- After the cut, bare carrier strip leaves a crimping applicator to the right. This part keeps it from curling up into the tools.
- Datum: the ram's axis; heights from the applicator's underside.
- Carrier: 4 mm wide, 11 to 15 mm in front of the axis, top at 33.3 mm. It is pushed on 10 mm a stroke and rubs only lightly on this part.
- The lower tools end 15 mm right of the axis.
- Mounting face: the flat right side of the applicator's foot, 27 mm right of the axis, up to 22 mm high and reaching 34 mm in front.
- When applicators are changed, this side slides over a fixed lug 7 mm high.
- The way out to the right must stay open.
- Dry indoor use; 600 a year.

The load is next to nothing, so 1 mm DC01 is enough. It is laser-cut, bent once with a 1 mm inside radius and zinc-plated.

An upright leg, 14 mm wide, is screwed to the foot's side with two M3 screws. It stands entirely in front of the carrier and ends 3 mm short of it, so the scrap can leave to the right. Its lower edge is at 8 mm and clears the lug by 1 mm.

The leg's top bends inward to a roof that starts 16 mm from the axis, 1 mm beside the lower tools. From it a tongue 8.5 mm wide reaches back over the full width of the carrier. Its underside is at 35 mm, which leaves 1.7 mm above the strip: free to slide, but with no room to curl.

The tongue stops short of the bend, so that only the straight 14 mm of the leg has to be folded.

The model, in CadQuery:

```python
"""Scrap guide. Its roof keeps the spent carrier from curling up into the tools."""

import cadquery as cq

CLEAR = {3: 3.4, 4: 4.5, 5: 5.5, 6: 6.6, 8: 9, 10: 11}
BODY_X = (-66, 27)
CARRIER_Y = (-15, -11)
SCRAP_T, SCRAP_X, SCRAP_Y, SCRAP_Z = 1, 16, (-32, -18), (8, 36)
SCRAP_SCREWS = [(-28.5, 11.5), (-21.5, 11.5)]

x, z = BODY_X[1] + SCRAP_T, SCRAP_Z[1]  # outer faces of the wall and the roof

# Bent sheet; the inner radius is one thickness
guide = (
    cq.Workplane("XZ", origin=(0, SCRAP_Y[1], 0))
    .moveTo(x, SCRAP_Z[0])
    .lineTo(x, z - 2 * SCRAP_T)
    .tangentArcPoint((x - 2 * SCRAP_T, z), relative=False)
    .lineTo(SCRAP_X, z)
    .lineTo(SCRAP_X, z - SCRAP_T)
    .lineTo(x - 2 * SCRAP_T, z - SCRAP_T)
    .tangentArcPoint((x - SCRAP_T, z - 2 * SCRAP_T), relative=False)
    .lineTo(x - SCRAP_T, SCRAP_Z[0])
    .close()
    .extrude(SCRAP_Y[1] - SCRAP_Y[0])
)

# Roof over the carrier
roof = (
    cq.Workplane("XY", origin=(SCRAP_X, SCRAP_Y[1], z - SCRAP_T))
    .box(x - 3.5 * SCRAP_T - SCRAP_X, CARRIER_Y[1] - SCRAP_Y[1], SCRAP_T, centered=False)
    .edges("|Z and >Y")
    .fillet(1)
)

screws = (
    cq.Workplane("YZ", origin=(x - 1.5 * SCRAP_T, 0, 0))
    .pushPoints(SCRAP_SCREWS)
    .circle(CLEAR[3] / 2)
    .extrude(2 * SCRAP_T)
)

result = guide.union(roof).cut(screws)
```
